- 300 a year, three to each tripod.
- It ends a sloping leg and carries a swivel castor, whose stem must stand upright for the wheel to steer.
- The leg is a 25 mm square tube with a 1.5 mm wall, leaning 22 degrees. Datum: the middle of its lower end, 123 mm above the floor.
- An M6 bolt crosses the leg 52 mm up from that end, parallel to the hinge at the top. A link pulls inward on it with about 100 N.
- The castor is 100 mm high under its mounting face. It has an M10 stem 15 mm long and a 24 mm round shoulder.
- Vertical load: up to 215 N on one foot.
- Used outdoors, on wet ground.

A sloping tube has to end in a level face with an upright thread. Square aluminium bar of 25 mm already matches the leg, so the foot is mitred from it at 22 degrees, milled to a plug, and anodised.

The plug is 21.8 mm square, 0.2 mm under the tube's bore, and 60 mm long. That takes it past the link's bolt at 52 mm, so a 6.6 mm cross hole lets the same bolt hold the foot. A 16 mm bore, 54 mm deep, lightens the plug and leaves walls of 2.9 mm.

The level face measures about 27 x 25 mm and carries the castor's 24 mm shoulder, but for 1.5 mm at its inner edge. The M10 thread is 17.5 mm deep for the 15 mm stem. Since it leans 22 degrees to the bar, it starts 3 mm to the inner side of the leg's axis. Started on the axis, its deep end would come within about 1.3 mm of the outside; now 4 mm are left.

The part in CadQuery (millimetres):

```python
"""Foot."""

from math import cos, radians, sin
import cadquery as cq

PITCHES = {2: 0.4, 3: 0.5, 4: 0.7, 5: 0.8, 6: 1, 6.35: 1.27, 8: 1.25, 10: 1.5}
CLEAR = {2: 2.4, 3: 3.4, 4: 4.5, 5: 5.5, 6: 6.6, 6.35: 6.8, 8: 9}
SLIP = 0.2
LEG_SPLAY = 22
LEG_SIZE = 25
LEG_WALL = 1.5
LEG_LENGTH = 768
LEG_BRACE = 716
HINGE_Z = 835
FOOT_PLUG, FOOT_BORE, FOOT_INSET, CASTER_STEM = 60, (16, 54), 3, 15
CASTER_H = 100
BASE = (True, True, False)


def tapped(plane, d, depth):
    """Blind threads; the tap drill goes two pitches deeper."""
    drill = round(d - PITCHES[d], 1)
    thread = cq.Workplane(plane).circle(d / 2).extrude(depth)
    return thread.union(cq.Workplane(plane).circle(drill / 2).extrude(depth + 2 * PITCHES[d]))


def foot_sole():
    """The level face that the caster screws into, in the frame of the slanted foot."""
    splay = radians(LEG_SPLAY)
    drop = (HINGE_Z - CASTER_H) / cos(splay) - LEG_LENGTH
    return cq.Plane(
        origin=(-FOOT_INSET * cos(splay), 0, -drop + FOOT_INSET * sin(splay)),
        xDir=(cos(splay), 0, -sin(splay)),
        normal=(sin(splay), 0, cos(splay)),
    )


plug, sole = LEG_SIZE - 2 * LEG_WALL - SLIP, foot_sole()

foot = (
    cq.Workplane("XY", origin=(0, 0, -2 * LEG_SIZE))
    .box(LEG_SIZE, LEG_SIZE, 2 * LEG_SIZE, centered=BASE)
    .edges("|Z")
    .fillet(LEG_WALL)
)
foot = foot.cut(cq.Workplane(sole).rect(4 * LEG_SIZE, 4 * LEG_SIZE).extrude(-2 * LEG_SIZE))
foot = foot.union(
    cq.Workplane("XY").box(plug, plug, FOOT_PLUG, centered=BASE).edges("|Z").fillet(LEG_WALL)
)

bore_d, bore_depth = FOOT_BORE
bore = cq.Workplane("XY", origin=(0, 0, FOOT_PLUG)).circle(bore_d / 2).extrude(-bore_depth)
cross_hole = (
    cq.Workplane("XZ", origin=(0, 0, LEG_LENGTH - LEG_BRACE))
    .circle(CLEAR[6] / 2)
    .extrude(LEG_SIZE, both=True)
)
foot = foot.cut(bore).cut(cross_hole).cut(tapped(sole, 10, CASTER_STEM + 2.5))

result = foot
```
